- Holds a boxed 15 kg transformer above the floor plate of a welding cart.
- Datum: centre of the stand's place on the floor plate; x to the right, y to the rear.
- The floor plate is flat steel, 300 mm wide. The joint to it is permanent. Up to 250 mm of length is free.
- The transformer's feet rest 108 mm above the plate. Its four M6 screws, at x = −112 and 113, y = −26 and 106, go in from above; nobody can hold a nut below.
- One M4 earth connection on top, near x = −120, y = −60.
- Jolts of three times the transformer's weight, in any direction.
- Make 200 a year.

Four legs would need bracing against a sideways jolt. A sheet bent down at both sides is table and legs in one, and welds to the floor along two straight lines.

It is 3 mm S235, laser-cut and bent, 290 mm wide so that the welds fit on the 300 mm plate, and 240 mm long. Clinch nuts are pressed in, from below for the four M6 screws and from above for the M4 earth, so no spanner is needed underneath. A plain top would leave the transformer's screws and the earth without a thread, so the laser cuts five holes for these nuts: 8.7 mm at the four M6 screws and 5.4 mm at the M4 earth.

Each side has two windows of 78 × 62 mm, which save weight. A sideways jolt of 440 N puts 220 N on each side, which bends in an S between floor and top. The worst place is at the windows' rounded ends: 220 N × 31 mm over about 145 mm³ is 47 MPa. The windows therefore cost no needed strength.

The model, in build123d:

```python
"""Stand."""

import math
from collections import defaultdict
from functools import cache
from build123d import *

CHASSIS_W = 300
TRAY_T = 3
STAND_L = 240
STAND_H = 108


def outline(points):
    """A polygon of (x, y) or (x, y, corner radius)."""
    with BuildSketch() as sketch:
        Polygon(*[p[:2] for p in points], align=None)
        for x, y, r in (p for p in points if len(p) == 3):
            fillet(sketch.vertices().sort_by_distance((x, y, 0))[0], r)
    return sketch.sketch


def slab(sketch, z0, z1):
    return Solid.extrude(Pos(0, 0, z0) * sketch.face(), (0, 0, z1 - z0))


def chamfered(profile):
    """A turned profile of (r, z) or (r, z, chamfer), with its chamfers drawn out."""
    points = []
    for k, (r, z, *size) in enumerate(profile):
        for other in (profile[k - 1], profile[(k + 1) % len(profile)]) if size else ():
            share = size[0] / math.dist((r, z), other[:2])
            points.append((r + (other[0] - r) * share, z + (other[1] - z) * share))
        points += [] if size else [(r, z)]
    return points


def turned(profile):
    return Solid.revolve(Face(Wire.make_polygon([(r, 0, z) for r, z in chamfered(profile)])), 360, Axis.Z)


def block(x0, x1, y0, y1, z0, z1):
    return Solid.make_box(x1 - x0, y1 - y0, z1 - z0, Plane(origin=(x0, y0, z0)))


def rounded(w, h, r, x=0, y=0):
    return outline([(x + i * w / 2, y + j * h / 2, r) for i, j in ((-1, -1), (1, -1), (1, 1), (-1, 1))])


def flange(a, b, t, *legs):
    """A flange on the edge a to b of a sheet that lies on z = 0, left of that edge. A leg is (angle, straight length); the inner radius is t."""
    a, b = Vector(*a), Vector(*b)
    ahead, up, at, sides = (b - a).normalized().cross(Vector(0, 0, 1)), Vector(0, 0, 1), a + Vector(0, 0, t / 2), ([], [])
    ends = [Edge.make_line(a, a + up * t)]
    for angle, straight in legs:
        way, turn = math.copysign(1, angle), math.radians(abs(angle))
        centre = at + up * (way * 1.5 * t)
        spokes = [ahead * math.sin(turn * k / 2) - up * (way * math.cos(turn * k / 2)) for k in range(3)]
        ahead, up = ahead * math.cos(turn) + up * (way * math.sin(turn)), spokes[2] * -way
        for edges, r in zip(sides, (1.5 * t + way * t / 2, 1.5 * t - way * t / 2)):
            arc = [centre + spoke * r for spoke in spokes]
            edges += [Edge.make_three_point_arc(*arc), Edge.make_line(arc[2], arc[2] + ahead * straight)]
        at = centre + spokes[2] * (1.5 * t) + ahead * straight
    ends.append(Edge.make_line(at - up * (t / 2), at + up * (t / 2)))
    return Solid.extrude(Face(Wire(ends + sides[0] + sides[1])), b - a)


def pan(w, l, t, heights, inset=0):
    """The floor and the flanges of a pan of those outside sizes, about the origin. heights: at -y, +x, +y and -x; 0 for none."""
    margin = [2 * t * bool(h) for h in heights]
    x0, x1, y0, y1 = -w / 2 + margin[3], w / 2 - margin[1], -l / 2 + margin[0], l / 2 - margin[2]
    corners = [Vector(x0, y0), Vector(x1, y0), Vector(x1, y1), Vector(x0, y1)]
    solids = [block(x0, x1, y0, y1, 0, t)]
    for k, height in enumerate(heights):
        a, b = corners[k], corners[(k + 1) % 4]
        step = (b - a).normalized() * inset
        solids += [flange(a + step, b - step, t, (90, height - 2 * t))] if height else []
    return solids


class Bore:
    """A hole: its kind, its mouth, the way that it runs, its diameter and its depth."""
    def __init__(self, kind, at, way, d, depth):
        self.kind, self.at, self.way, self.d, self.depth = kind, at, way, d, depth


BORES = defaultdict(list)
# For the clinch nuts: four M6 for the transformer, then the M4 earth. x changes sign, as the stand is drawn upside down.
BORES["Stand"] = [Bore("drill", (-x, y, 0), (0, 0, 1), d, TRAY_T)
                  for x, y, d in ((-112, -26, 8.7), (-112, 106, 8.7), (113, -26, 8.7), (113, 106, 8.7), (-120, -60, 5.4))]
PITCH = {2: 0.4, 2.5: 0.45, 3: 0.5, 4: 0.7, 5: 0.8, 6: 1, 8: 1.25, 12: 0.75, 20: 1.5, 25: 1.5, 50: 2}
DRILL_POINT = 118


def drilled_depth(bore):
    return bore.depth + 2.5 * PITCH[bore.d]


def bore_solid(bore, draft=0):
    r, depth = bore.d / 2, bore.depth
    if bore.kind in ("tap", "dowel"):
        core, deep = r - (PITCH[bore.d] / 2 if bore.kind == "tap" else 0.1), drilled_depth(bore)
        profile = [(r, -0.5), (r, depth), (core, depth), (core, deep), (0, deep + core / math.tan(math.radians(DRILL_POINT / 2))), (0, -0.5)]
    elif bore.kind == "sink":
        profile = [(r + 1, -1), (0, r), (0, -1)]
    else:
        end = depth + (0 if bore.kind == "flat" else 0.6)
        mouth, far = (r + end * draft, r) if bore.kind == "flat" else (r, r + end * draft)
        profile = [(mouth, -0.6), (far, end), (0, end), (0, -0.6)]
    return Plane(bore.at, z_dir=bore.way).location * turned(profile)


def holes(piece, draft=0):
    return [bore_solid(bore, draft) for bore in BORES[piece]]


@cache
def make_stand():
    """Upside down: the top's upper face lies on z = 0, and the sides rise to the floor plate at z = 108. x points to the left, y to the rear."""
    with BuildPart() as part:
        add(pan(CHASSIS_W - 10, STAND_L, TRAY_T, (0, STAND_H, 0, STAND_H)))
        add([Plane.YZ.location * slab(rounded(78, 62, 24, y, STAND_H - 42), -CHASSIS_W, CHASSIS_W) for y in (-58, 58)], mode=Mode.SUBTRACT)
        add(holes("Stand"), mode=Mode.SUBTRACT)
    return part.part


result = make_stand()
```
